A robot's metal foot needs an outer shell. Origin: the floor below the ankle; Y back, Z up.

The foot plate lies at z 6 to 13 on a rubber sole. Its half width is at most 34 mm at y −152, 53 at −98, 42 at 20 and 23 at 69. Tapping screws, 2.9 mm, come up through it at (±34, −116) and (±15, 63) and reach 10 mm above it. The foot's yoke stands on the plate, up to 70 mm wide, from y −74 to 25.

Above hangs the shank, 102 mm wide. Its end is rounded to 24 mm radius about the pitch axis at z 88, and it rolls ±25° about an axis at z 62. It also leans 45° forward and 30° back about the pitch axis. Between the yoke's arms the ankle's roll unit and its cover, up to 86 mm wide, roll with it. A trim plate, 74 × 69 mm, is bonded on top of the toe.

The shell takes knocks from stairs but not the robot's weight. It is painted. We need 60 a year.

Knocks and a closed, curved form suit tough PA12; at 60 a year it is printed from powder and painted, with no mould to pay for. The wall is 2.5 mm, but thins to 1.4 mm where the rim climbs to the heel and under the groove round the trim.

The shell is 252 mm long and 126 mm wide, round the plate on all sides. The plate's two heel corners are rounded to 6 mm radius. At the one on the −X side the full wall would overlap the plate by about 0.1 mm at its lower edge, and printing holds only ±0.3 mm, so the shell would not go on freely. So its inside is cut back by up to 0.7 mm there, which makes the gap 0.6 mm and leaves 1.6 mm of wall. The heel's curve is a little fuller on the +X side, where the corner has over 1 mm without a cut. Two round posts in the toe and two ribs that run back into the heel meet the plate, with 2.3 mm pilot holes 12 mm deep for the screws.

The top is open from y −76 to 66, which leaves 2 mm ahead of the yoke. Rolled 25°, the shank's lower corner comes down to z 42, so the sides dip to z 41 beside the ankle. Heel and instep rise again to 82 and 64 mm.

The toe's top slopes in one plane, so that the flat trim beds on it. A groove 3 mm wide and 1 mm deep frames the trim on three sides.

CAD program (FreeCAD, mm):

```python
"""Shoe."""

import math
import FreeCAD as App
import Part
from FreeCAD import Vector

X, Z = Vector(1, 0, 0), Vector(0, 0, 1)
FAR = 200  # right through

WALL = 2.5
SHOE_ROWS = [(6, -164, 76, 58, 47), (18, -172, 80, 63, 53), (34, -167, 79, 59, 55), (52, -155, 77, 50, 56), (86, -120, 72, 38, 52)]
SHOE_TOP = [(-200, 0, 0), (100, 0, 0), (100, 82, 0), (54, 82, 12), (26, 41, 20), (-30, 41, 20), (-78, 64, 6), (-200, 34, 0)]
FOOT_TOP_Z = 13
SHOE_SCREWS = [(-34, -116), (34, -116), (-15, 63), (15, 63)]


def both(half):
    """The corners of a symmetric outline from those of its right half."""
    return [*half, *((-u, *rest) for u, *rest in reversed(half))]


def closed(bends):
    """A face from arcs (three points) and sharp corners (one point), with lines between them."""
    edges = []
    for bend, after in zip(bends, bends[1:] + bends[:1]):
        if len(bend) == 3:
            edges.append(Part.Arc(*bend).toShape())
        if (after[0] - bend[-1]).Length > 1e-6:
            edges.append(Part.makeLine(bend[-1], after[0]))
    return Part.Face(Part.Wire(edges))


def outline(corners):
    """A polygon of corners (u, v, radius)."""
    points, bends = [Vector(u, v, 0) for u, v, _ in corners], []
    for k, (p, (_, _, r)) in enumerate(zip(points, corners)):
        if not r:
            bends.append([p])
            continue
        a = (points[k - 1] - p).normalize()
        b = (points[(k + 1) % len(points)] - p).normalize()
        half = a.getAngle(b) / 2
        middle = (a + b).normalize()
        bends.append([p + a * (r / math.tan(half)), p + middle * (r / math.sin(half) - r), p + b * (r / math.tan(half))])
    return closed(bends)


def slot(a, end, width, z):
    """A slot with a round end at a, open towards +Y."""
    x, y = a
    r = width / 2
    arc = Part.Arc(Vector(x - r, y, z), Vector(x, y - r, z), Vector(x + r, y, z)).toShape()
    sides = Part.makePolygon([Vector(x + r, y, z), Vector(x + r, end, z), Vector(x - r, end, z), Vector(x - r, y, z)])
    return Part.Face(Part.Wire([arc, *sides.Edges]))


def pegs(points, d, start, end):
    """Upright cylinders from one level to another."""
    return [Part.makeCylinder(d / 2, end - start, Vector(x, y, start)) for x, y in points]


def opened(rows, wall):
    """A room runs a little past both ends of its body."""
    past = 0.1 * wall
    return [(rows[0][0] - past, *rows[0][1:]), *rows[1:-1], (rows[-1][0] + past, *rows[-1][1:])]


def shoe_plan(row, wall=0):
    z, toe, heel, ball, back = row
    side = [(0.72 * (back - wall), heel - 15 - 0.7 * wall), (back - wall, 15), ((ball + back) / 2 - wall, -40), (ball - wall, 0.55 * toe), (0.7 * (ball - wall), 0.89 * toe + 0.8 * wall)]
    points = [(0, heel - wall), *side, (0, toe + wall), *((-x, y) for x, y in reversed(side))]
    curve = Part.BSplineCurve()
    curve.interpolate(Points=[Vector(x, y, z) for x, y in points], PeriodicFlag=True, Parameters=[float(k) for k in range(13)])
    return Part.Wire([curve.toShape()])


def shoe_body(wall=0):
    body = Part.makeLoft([shoe_plan(row, wall) for row in opened(SHOE_ROWS, wall)], True, False, False, 8)
    side_view = App.Placement(Vector(-FAR, 0, 0), App.Rotation(Vector(1, 1, 1), 120))  # (y, z) across X
    top = outline([(y, z - wall, r) for y, z, r in SHOE_TOP]).transformed(side_view.toMatrix())
    return body.common(top.extrude(X * (2 * FAR)))


TOE_SLOPE = Vector(0, *SHOE_TOP[-2][:2]) - Vector(0, *SHOE_TOP[-1][:2])
TRIM_AT = App.Placement(Vector(0, *SHOE_TOP[-2][:2]), App.Rotation(X, math.degrees(math.atan2(TOE_SLOPE.z, TOE_SLOPE.y))))


def trim_outline(grow=0):
    return outline(both([(24 + grow, -72 - grow, 20 + grow), (37 + grow, -3, 3)]))


room = shoe_body(WALL)
room = room.cut(pegs(SHOE_SCREWS[:2], 9, FOOT_TOP_Z, FOOT_TOP_Z + 60))
room = room.cut([slot(p, 100, 9, FOOT_TOP_Z).extrude(Z * 14) for p in SHOE_SCREWS[2:]])

shoe = shoe_body().cut(room)
opening = outline(both([(45.5, -76, 8), (48, 20, 60), (34, 66, 26)]))
shoe = shoe.cut(opening.translated(Z * 32).extrude(Z * (FAR - 32)))

# the groove round the trim
groove = trim_outline(3.5).cut([trim_outline(0.5), Part.makePlane(100, 8, Vector(-50, -8, 0))])
groove = groove.translated(Z * -1).extrude(Z * 2)
shoe = shoe.cut(groove.transformed(TRIM_AT.toMatrix()))

shoe = shoe.cut(pegs(SHOE_SCREWS, 2.3, FOOT_TOP_Z, FOOT_TOP_Z + 12))
shoe = shoe.cut(pegs([(x, 63) for x in (-18.9, 18.9)], 13.2, 0, FOOT_TOP_Z - 1))  # clears the foot plate's heel corners, of 6 mm radius, by at least 0.6 mm; only the one at -X meets the wall

result = shoe.removeSplitter()
Part.show(result)
```
